Grain is cleaned in an upright round column of 253.6 mm bore: it is thrown in through a side opening 106 mm wide while air is sucked up and out through a 121.6 mm pipe above. We need a body hung in the middle of the column on an M8 rod that stops the air from rushing straight up the centre with grain in it, and that can be set higher or lower. It meets flying grain, dust and damp, carries only a few newtons, and sells with 400 machines a year.

The air should rise slowly in a ring along the wall, where the falling grain can resist it. A round body about 148 mm across leaves a ring 53 mm wide with 33,200 mm2 of area, against 11,600 mm2 in the pipe. The air there moves at about a third of its speed in the pipe.

The underside is a smooth bowl, 75 mm deep, so the stream parts without a sharp edge and grain glances off. A flat disc would do the blocking but would throw wider eddies behind its rim than the bowl, whose wall is nearly upright there.

A shell of revolution in these numbers is cheapest spun over a mandrel. The profile widens steadily toward the rim, so it lifts off, and its 35 and 45 mm curves suit 1.2 mm DC01. The flat bottom has a 9 mm hole, and nuts above and below it fix the height. The bowl is open at the top, so grain and damp fall back into it. With the rod's hole alone, which the nuts close, it would keep up to 0.8 litres, nearly half a kilogram of rice, and any water with it. Three 25 mm holes, evenly spaced with their centres 30 mm from the axis, let both run out, all but a little grain that can rest between them. Their inner edges lie only 0.2 mm above the flat bottom, so no more than a film of water stays. They are cut after spinning, as holes in the blank would stretch or tear. Their 1,470 mm2 is about 4% of the ring's area, so little air takes that way.

The part in build123d (millimetres):

```python
"""Baffle bowl."""

import math
from build123d import *

def polar(r, angle, about=(0, 0)):
    return about[0] + r * math.cos(math.radians(angle)), about[1] + r * math.sin(math.radians(angle))


def heading(a, b):
    return math.degrees(math.atan2(b[1] - a[1], b[0] - a[0]))


SKIN = 1.2
DRAIN_D, DRAIN_AT, DRAINS = 25, 30, 3  # holes that let grain and water out: diameter, distance from the axis, number


def edges_through(points, closed=False):
    """Lines through the points, with an arc at each point that has a radius."""
    flat, corners = [Vector(*p[:2]) for p in points], []
    for k, p in enumerate(points):
        if len(p) < 3 or not closed and k in (0, len(points) - 1):
            corners.append([flat[k]])
            continue
        a, b = (flat[k - 1] - flat[k]).normalized(), (flat[(k + 1) % len(flat)] - flat[k]).normalized()
        half = math.acos(a.dot(b)) / 2
        run = p[2] / math.tan(half)
        corners.append([flat[k] + a * run, flat[k] + (a + b).normalized() * (p[2] / math.sin(half) - p[2]), flat[k] + b * run])
    edges = []
    for this, following in zip(corners, corners[1:] + [corners[0] if closed else None]):
        edges += [Edge.make_three_point_arc(*this)] if len(this) == 3 else []
        edges += [Edge.make_line(this[-1], following[0])] if following and (following[0] - this[-1]).length > 1e-6 else []
    return edges


def face_of(edges):
    face = Face(Wire(edges))
    return face if face.normal_at().Z > 0 else -face


def strip(points, t):
    """The section of a folded sheet that lies to the left of the points; a corner without a radius has t inside."""
    ways = [heading(a, b) for a, b in zip(points, points[1:])]
    near, far = [points[0][:2]], [polar(t, ways[0] + 90, points[0])]
    for p, before, after in zip(points[1:], ways, ways[1:]):
        turn = (after - before + 180) % 360 - 180
        r = p[2] if len(p) > 2 else 2 * t if turn > 0 else t
        near.append((*p[:2], r))
        far.append((*polar(t / math.cos(math.radians(turn / 2)), before + turn / 2 + 90, p), r - math.copysign(t, turn)))
    near, far = near + [points[-1][:2]], far + [polar(t, ways[-1] + 90, points[-1])]
    return face_of([*edges_through(near), Edge.make_line(near[-1], far[-1]), *edges_through(far[::-1]), Edge.make_line(far[0], near[0])])


def bowl_line():
    return [(4.5, 0), (26, 0, 35), (63, 30, 45), (73, 75)]


mandrel = bowl_line()

with BuildPart() as shell:
    revolve(Plane.XZ * strip(mandrel[::-1], SKIN), Axis.Z)
    with PolarLocations(DRAIN_AT, DRAINS, start_angle=60):
        Cylinder(DRAIN_D / 2, 60, mode=Mode.SUBTRACT)  # cut after spinning

result = shell.part
```
